- Closes the end of a robot joint over its electronics, and comes off for service.
- Datum: the housing's end face. The housing has a recess Ø87 and 2.5 deep, with a 2 mm foam gasket on its floor that should be squeezed by about a third.
- A separate ring, Ø90 outside, Ø71 inside and 4 high, sits on the datum and holds the cap down. The two should look flush.
- Four Ø3.5 screw sleeves pass through on Ø82, at 45° and every 90° from there.
- Wires and a cable tie inside reach 1.5 mm beyond the datum.
- Splashes, hands leaning on it, live electronics behind.
- 4,500 a year; any quarter turn should fit.

I mould it in PC-ABS V0: tough enough not to crack under leaning hands, flame retardant, and cheap at 4,500 a year.

It is a crowned lid with a brim. The lid is Ø70.7, leaving 0.15 mm to the ring all round, and its edge stands 4 mm high to lie flush with it. From there it rises by another 4 mm to its middle, 8 mm beyond the datum. The wall is 1.6 mm. The tie lies within 18 mm of the middle, where the lid clears it by 3.8 mm.

The crown is there for leaning hands. A flat lid would clear the tie by only 0.9 mm. Under a palm of 100 N spread over Ø50, at a modulus of 2,400 MPa, its middle would sag 1.0 mm with a rigid edge and 2.3 mm with one free to tilt, since a plate stiffens as it dishes. The thin skirt lies between, at about 1.5 mm, and the foam below the brim gives as well, so a flat lid would press on the tie and the wires. A crown of 3 mm would sag hardly less, and with an edge free to tilt the palm would push it flat. At 4 mm the middle sags by about 1 mm. With another 1 mm for the foam, 1.8 mm is left over the tie.

The brim is Ø86.6 and 1.2 mm thick. The ring bears on its top, so its underside stops 1.3 mm above the recess's floor and squeezes the foam by 35%. The lid itself needs no screw holes, only four slots in the brim for the sleeves.

Four flats, 0.5 mm deep, lie between the slots. The gate is trimmed on one of them, hidden under the ring, and the cap still fits at every quarter turn.

The model, in CadQuery:

```python
"""Large cap. A crowned lid whose brim the ring presses onto the gasket."""

import math
import cadquery as cq

RING_W = 9.5
RING_H = 4
DRAFT = 0.1  # over a moulded wall's height
CAP_SCREWS, CAP_START = 4, 45
CAP_WALL = 1.6
CAP_BRIM = 1.2
CAP_CROWN = 4  # the lid's middle above its edge: it keeps a leaning hand off the tie and the wires
GATE_SINK = 0.5
SLEEVE_D = 3.5

od = 90
cap_pcd = od - 8
recess_d = od - 3
brim_r = recess_d / 2 - 0.2
gate_r = brim_r - GATE_SINK


def chamfered(points):
    """Corners (r, z) of an outline; a third number breaks that corner by so much."""
    out = []
    for k, (r, z, *size) in enumerate(points):
        for other in (points[k - 1], points[(k + 1) % len(points)]) if size else ():
            share = size[0] / math.dist((r, z), other[:2])
            out.append((r + (other[0] - r) * share, z + (other[1] - z) * share))
        if not size:
            out.append((r, z))
    return out


def crown_radius(crown, r, z):
    return (r ** 2 + (crown - z) ** 2) / (2 * (crown - z))


def half_section(points):
    """The sketch that is revolved about z. Its first and last points lie on the axis, and arcs lead from them to the lid's edge."""
    corners = chamfered(points)
    inner, outer = corners[0], corners[-1]
    return (
        cq.Workplane("XZ")
        .moveTo(*inner)
        .radiusArc(corners[1], crown_radius(inner[1], *corners[1]))
        .polyline(corners[2:-1], includeCurrent=True)
        .radiusArc(outer, -crown_radius(outer[1], *corners[-2]))
        .close()
    )


def brim_notches():
    """For the sleeves, with a gate flat between each two, so that cap and gasket fit at every quarter turn."""
    return (
        cq.Workplane("XY")
        .polarArray(cap_pcd / 2 + 2, CAP_START, 360, CAP_SCREWS)
        .slot2D(4 + SLEEVE_D + 0.2, SLEEVE_D + 0.2)
        .polarArray(gate_r, 0, 360, CAP_SCREWS)
        .rect(4, brim_r / 2, centered=(False, True))
    )


def cap_outline():
    """The inner face's edge lies 0.4 higher than a flat lid's, which keeps the wall even on the crown's slope."""
    r, brim, top = od / 2 - RING_W - 0.15, brim_r, RING_H - CAP_WALL
    return [(0, top + CAP_CROWN), (r - CAP_WALL - DRAFT, top + 0.4, 0.6), (r - CAP_WALL, -CAP_BRIM), (brim, -CAP_BRIM), (brim - DRAFT / 2, 0), (r + DRAFT, 0),
            (r, RING_H, 0.4), (0, RING_H + CAP_CROWN)]


cap = half_section(cap_outline()).revolve(360, (0, 0, 0), (0, 1, 0))
cap = cap.cut(brim_notches().extrude(-CAP_BRIM))

result = cap
```
